- Closes the front of a pick-and-place module; removed whenever strokes are reset.
- Datum: centre plane, lower edge, machine face.
- It rests on two side plates, 180 mm high. Their seats have a 358 mm radius about an upright axis 235.5 mm behind the machine face, and end at lips 25.7° either side.
- M4 threads in the seats: ±24.7°, 16.5 and 163.5 mm up, square to the curve.
- Inside, sensor rails reach 103 mm out at 111.5 mm across; gripper hoses need the middle.
- Switch lamps must be seen from the front: 89 mm either side, about 84 mm up. They shift 7 mm inward or 13 mm outward with the sideways stroke, and up to 20 mm upward when the lift is set shorter.
- Room in front of the machine face: 140 mm.
- Load: a hand leaning on it. 300 a year.

A single curve between two curved seats suits rolled sheet: 5052-H32, 2 mm thick, laser-cut flat with its holes and then rolled to 360 mm outside radius. The bow rises about 35 mm from edge to crown, which stiffens thin sheet without ribs. The crown is 124.5 mm out.

At the sensor rails' outer corners, with the widest stroke set, the gap is still about 1.8 mm. The sheet stops at 25.65°, 0.3 mm short of each lip.

Two windows with rounded corners, 27 mm wide and 51 mm long, sit at ±14.9°, which is 93 mm across. Seen from straight ahead, they are open from 79.5 to 105 mm across and from 70 to 121 mm up. Over all strokes the lamps stand 89 - 7 = 82 to 89 + 13 = 102 mm across and about 84 to 104 mm up, so they are always in view from the front. Windows only 10.5 mm wide, 89 mm across, would open the front less, but at the widest stroke a lamp would sit 8 mm beyond their edge and show only from about 50° to the side.

A finger fits through 27 mm, so each window is closed by a clear 1 mm polycarbonate pane, 37 x 61 mm. It is glued on outside after anodising, on a rim 5 mm wide, where a leaning hand presses it onto the sheet. There it stays behind the crown and takes nothing from the 1.8 mm at the sensor rails. The view through it needs a trial. The panes are pieces of their own, and the model shows the sheet without them.

Four 4.5 mm holes take the M4 screws. The edges are brushed before anodising.

The model, in CadQuery:

```python
"""Cover."""

from math import cos, radians, sin
import cadquery as cq

CLEARANCE = {2: 2.2, 3: 3.4, 4: 4.5, 5: 5.5, 6: 6.6}
HEIGHT = 180
COVER_R, COVER_T, CROWN = 360, 2, 124.5
COVER_ANGLE, COVER_SCREW_ANGLE, WINDOW_ANGLE = 25.65, 24.7, 14.9
COVER_AXIS = CROWN - COVER_R
COVER_SCREW_EDGE = 16.5
WINDOW_UP, WINDOW_L, WINDOW_W, WINDOW_R = 95.5, 51, 27, 5  # shows the lamps from straight ahead at every stroke; a clear pane, glued on outside, closes it
HANDS = (-1, 1)
COVER_SCREWS = [h * (HEIGHT / 2 - COVER_SCREW_EDGE) for h in HANDS]


def on_bow(radius, angle):
    """A point of the cover's bow: across, out."""
    return radius * sin(radians(angle)), COVER_AXIS + radius * cos(radians(angle))


def window_outline():
    return cq.Sketch().rect(WINDOW_W, WINDOW_L).vertices().fillet(WINDOW_R)


def cover_plane(angle, up):
    """Tangent to the cover's outside."""
    across, out = on_bow(COVER_R, angle)
    a = radians(angle)
    return cq.Plane(origin=(across, up, out), xDir=(cos(a), 0, -sin(a)), normal=(sin(a), 0, cos(a)))


part = (
    cq.Workplane("XZ")
    .moveTo(*on_bow(COVER_R, -COVER_ANGLE))
    .threePointArc(on_bow(COVER_R, 0), on_bow(COVER_R, COVER_ANGLE))
    .lineTo(*on_bow(COVER_R - COVER_T, COVER_ANGLE))
    .threePointArc(on_bow(COVER_R - COVER_T, 0), on_bow(COVER_R - COVER_T, -COVER_ANGLE))
    .close()
    .extrude(-HEIGHT)
)
for h in HANDS:
    window = (
        cq.Workplane(cover_plane(h * WINDOW_ANGLE, WINDOW_UP))
        .placeSketch(window_outline())
        .extrude(2 * COVER_T, both=True)
    )
    screws = (
        cq.Workplane(cover_plane(h * COVER_SCREW_ANGLE, HEIGHT / 2))
        .pushPoints([(0, up) for up in COVER_SCREWS])
        .circle(CLEARANCE[4] / 2)
        .extrude(-2 * COVER_T)
    )
    part = part.cut(window).cut(screws)

result = part
```
